A coreless motor in a toy quadcopter drives a nylon gear through this small wheel. Distances in mm from the motor's end face, along its shaft.

- Motor shaft: plain, 1.0 across, 5.2 long.
- Gear: 66 teeth, module 0.3, 20°, profile shift −0.3, on 11.6 centres, from 3.0 to 5.0. It can float 0.4 along its axis.
- Ratio 6 : 1.
- 1 mN m at 36,600 rpm, with sudden stops when a propeller is blocked.
- The motor is fitted with this part already on it, through a 4.6 hole.
- The depth on the shaft must come right without a gauge.
- 400,000 a year.

Six to one against 66 teeth means 11 teeth. So few would be cut thin at the root, so the profile is shifted outward by 0.3. That makes the wheel 4.1 mm across, which still passes the 4.6 mm hole. The tooth load is small, 1 / 1.65 = 0.6 N, and moulded acetal runs well against nylon.

The shaft is plain, so the grip comes from a 0.95 mm bore, 0.05 mm tight over about 2.7 mm: the bore is 3 mm deep, less its 0.2 mm lead-in and the 0.1 mm edge of the shaft. About 0.9 mm of material remains between bore and tooth root to carry that press.

The bore is blind. Its 0.8 mm floor stops on the shaft's end, which sets the depth by itself. The teeth then run from 2.2 to 6.0 mm and cover the gear's 2 mm face wherever it floats.

The part in CadQuery (millimetres):

```python
"""Pinion. Built about the motor's axis, with the motor's end face at z = -4 and its shaft pointing to -z."""

import math
import cadquery as cq

MODULE = 0.3
PINION_TEETH = 11
TOOTH_SHIFT = 0.3
PRESSURE_ANGLE = 20
BACKLASH = 0.02
MOTOR_SHAFT_LENGTH = 5.2
MOTOR_Z = -4
PINION_FACE, PINION_BORE, PINION_FLOOR = 3.8, 0.95, 0.8  # pressed on the motor's plain 1 mm shaft, up to its floor
PINION_Z = MOTOR_Z - MOTOR_SHAFT_LENGTH - PINION_FLOOR


def involute_wheel(plane, teeth, shift):
    """The outline of a spur gear with a tooth on +x."""
    angle, pitch_r = math.radians(PRESSURE_ANGLE), MODULE * teeth / 2
    base_r, tip_r, root_r = pitch_r * math.cos(angle), pitch_r + MODULE * (1 + shift), pitch_r - MODULE * (1.25 - shift)
    half = (MODULE * (math.pi / 2 + 2 * shift * math.tan(angle)) - BACKLASH) / (2 * pitch_r) + math.tan(angle) - angle

    def flank(r, hand, k):
        roll = math.acos(min(base_r / r, 1))
        turn = 2 * math.pi * k / teeth + hand * (half - math.tan(roll) + roll)
        return r * math.cos(turn), r * math.sin(turn)

    mid_r = (base_r + tip_r) / 2
    outline = plane.moveTo(*flank(root_r, -1, 0))
    for k in range(teeth):
        outline = (
            outline.lineTo(*flank(base_r, -1, k))
            .threePointArc(flank(mid_r, -1, k), flank(tip_r, -1, k))
            .lineTo(*flank(tip_r, 1, k))
            .threePointArc(flank(mid_r, 1, k), flank(base_r, 1, k))
            .lineTo(*flank(root_r, 1, k))
            .lineTo(*flank(root_r, -1, k + 1))
        )
    return outline.close()


pinion = involute_wheel(cq.Workplane("XY", origin=(0, 0, PINION_Z)), PINION_TEETH, TOOTH_SHIFT).extrude(PINION_FACE)

# A cored hole with a lead-in at its mouth.
pinion = (
    pinion.faces(">Z")
    .workplane(origin=(0, 0, 0))
    .hole(PINION_BORE, PINION_FACE - PINION_FLOOR)
    .faces(">Z")
    .edges(cq.selectors.NearestToPointSelector((0, 0, PINION_Z + PINION_FACE)))
    .chamfer(0.2)
)

result = pinion
```
